- A welding fixture's frame is made of square tube, and air hoses run inside it. This piece shuts an opening through which a hand guides them.
- Datum: the middle of the opening, on the tube's outer side.
- Opening: 160 along the tube, 36 high.
- Four M4 threads in the tube's 5 mm wall, at (±90, ±22). The screws are 6 long under the head and must not reach the hoses.
- The tube's side is flat over a height of 64.
- It must keep out spatter and grinding dust, and turns with the frame near people's hands and sleeves.
- No load beyond its own weight.
- 240 a year.

Nothing loads this lid, so it is a flat laser-cut blank of DC01 sheet; steel also stands spatter better than plastic would.

At 200 x 60 mm it overlaps the opening by 20 mm at the ends and 12 mm above and below, and stays on the tube's 64 mm flat. That overlap stops spatter without a gasket.

The sheet is 1.52 mm thick. A 6 mm screw then goes 4.5 mm into the wall: more than one diameter of thread, and still short of the 5 mm where the hoses begin. A thinner lid would bring the tip closer to them.

The corners have a 5 mm radius so that they do not catch a sleeve. The edge round the outer face has a 0.3 mm chamfer all round, since left sharp from the laser it could cut a hand. Four 4.5 mm holes leave the M4 screws some play for the threads' places.

The model, in OpenSCAD:

```openscad
// Hose lid.

$fn = 96;
eps = 0.01;

function corners(x, y) = [for (v = [-y, y], u = [-x, x]) [u, v]];

CLEAR_M4 = 4.5;    // ISO 273 medium
EDGE_BREAK = 0.3;  // on cut edges that a hand meets
COVER_R = 5;
LID = [200, 60, COVER_R];
LID_T = 1.52;
LID_SCREWS = corners(90, 22);

// Holes that go through a sheet that lies on z = 0.
module holes(points, d, thickness) {
    for (p = points)
        translate([p[0], p[1], -eps])
            cylinder(h = thickness + 2 * eps, d = d);
}

// Rounded rectangle (width, height, radius) with a chamfer round the outer face.
module sheet(size, thickness, edge) {
    r = size[2];
    hull()
        for (p = corners(size[0] / 2 - r, size[1] / 2 - r))
            translate([p[0], p[1], 0]) {
                cylinder(h = thickness - edge, r = r);
                translate([0, 0, thickness - edge])
                    cylinder(h = edge, r1 = r, r2 = r - edge);
            }
}

difference() {
    sheet(LID, LID_T, EDGE_BREAK);
    holes(LID_SCREWS, CLEAR_M4, LID_T);
}
```
